Two of these span a robot's chassis, one near each end, and carry its tipping tray; that makes 8,000 a year.

Datum: base plate z = 0, centre line y = 0, x pointing out toward the robot's own end.

- Plate: M4 nuts at x = −11 and 7, y = ±115, and seats for 4 mm dowels at x = −2, y = ±115.
- Posts stand at z = 111. At the tail, a hinge post (M6, with two 3 mm dowels at x = 5, 5 mm each side of it) is at x = 10, y = 86, and a rest post (M4) at x = 10, y = −48. Seen from the nose end, the y signs swap.
- The tail also takes a switch panel, with M3 screws at x = 9, y = ±22.
- Keep free below: 150 wide, 85 high.

Worst loads at the hinge, 22 mm above the post's foot: 250 N up with 175 N along y, or 450 N down with 50 N along y. Indoors, dry.

A top hat of bent steel reaches over the room to be kept free and gives the posts a flat seat at 111 mm. It is 36 mm wide and 206 across the legs, which leaves far more than the free room asked.

The posts' holes are cut on both sides of the centre line. The same piece, turned half a turn, then fits nose and tail, and the line cannot mix up two patterns.

Sheet 4 mm thick is set by the hinge post. It stands 15 mm from the leg's middle, so the local moment is at most 450 N x 15 mm + 50 N x 22 mm = 7.9 N m. Beside the 6.6 mm screw hole, 29.4 mm of width is left: about 100 MPa in local bending, against a yield of 235. The rest covers the sway of the legs.

The dowel holes are finished after bending, since they set where the tray's hinge lies.

The model, in CadQuery:

```python
"""Bridge. Fits either end, so it has the posts' holes on both sides."""

import cadquery as cq

BOTH = (-1, 1)
CLEAR = {2: 2.4, 2.5: 2.9, 3: 3.4, 4: 4.5, 5: 5.5, 6: 6.6}  # ISO 273 medium
THICK = 3
DOWEL_PRESS = 0.02  # a hole that holds an ISO 2338 m6 dowel is reamed so much under size
BASE_LOW = 12
BASE_TOP = BASE_LOW + THICK
POST_X = 182
POST = 16
REST_Y = -48
HINGE = (86, 148)
POST_THREAD = 6
POST_DOWEL = 3
POST_DOWEL_OFF = 5
BRIDGE_W, BRIDGE_T, BRIDGE_HALF, BRIDGE_TOP, FOOT, FOOT_HOLE, FOOT_MIDDLE = 36, 4, 103, 126, 19, 12, -2
BRIDGE_X = POST_X + POST / 2 - BRIDGE_W / 2
BRIDGE_HOLES = [(FOOT_MIDDLE + i * 9, j * (BRIDGE_HALF + FOOT_HOLE)) for i in BOTH for j in BOTH]
FOOT_DOWELS = [(FOOT_MIDDLE, j * (BRIDGE_HALF + FOOT_HOLE)) for j in BOTH]
POST_DOWELS = [(-POST_DOWEL_OFF, j * POST_DOWEL_OFF) for j in BOTH]
BRIDGE_DOWELS = [(POST_X - BRIDGE_X + x, j * HINGE[0] + y) for j in BOTH for x, y in POST_DOWELS]
POST_HOLES, REST_HOLES = [[(POST_X - BRIDGE_X, j * y) for j in BOTH] for y in (HINGE[0], REST_Y)]
PANEL_HOLES = [(9, j * 22) for j in BOTH]  # from the middle of the bridge
DOWEL_D = 4


def hat(half, height, foot, thickness, width):
    """A top hat that stands on its two feet; the sizes are outside sizes."""
    t = thickness
    right = [(half - t, height - t), (half - t, 0), (half + foot, 0), (half + foot, t), (half, t), (half, height)]
    left = [(-y, z) for y, z in reversed(right)]
    inside = cq.selectors.BoxSelector((-1, -half - 1, t / 2), (1, half + 1, height - t / 2))
    outside = cq.selectors.BoxSelector((-1, -half - 1, -1), (1, half + 1, height + 1))
    return (
        cq.Workplane("YZ")
        .polyline(right + left)
        .close()
        .extrude(width / 2, both=True)
        .edges("|X")
        .edges(inside)
        .fillet(t)
        .edges("|X")
        .edges("<Z or >Z")
        .edges(outside)
        .fillet(2 * t)
    )


height = BRIDGE_TOP - BASE_TOP
bridge = hat(BRIDGE_HALF, height, FOOT, BRIDGE_T, BRIDGE_W)
bridge = bridge.edges("|Z").edges("<Y or >Y").fillet(8)
for spots, d in ((BRIDGE_HOLES + REST_HOLES, CLEAR[4]), (POST_HOLES, CLEAR[POST_THREAD]), (PANEL_HOLES, CLEAR[3]),
                 (BRIDGE_DOWELS, POST_DOWEL), (FOOT_DOWELS, DOWEL_D - DOWEL_PRESS)):
    bridge = bridge.cut(cq.Workplane("XY").pushPoints(spots).circle(d / 2).extrude(height + 1, both=True))

result = bridge
```
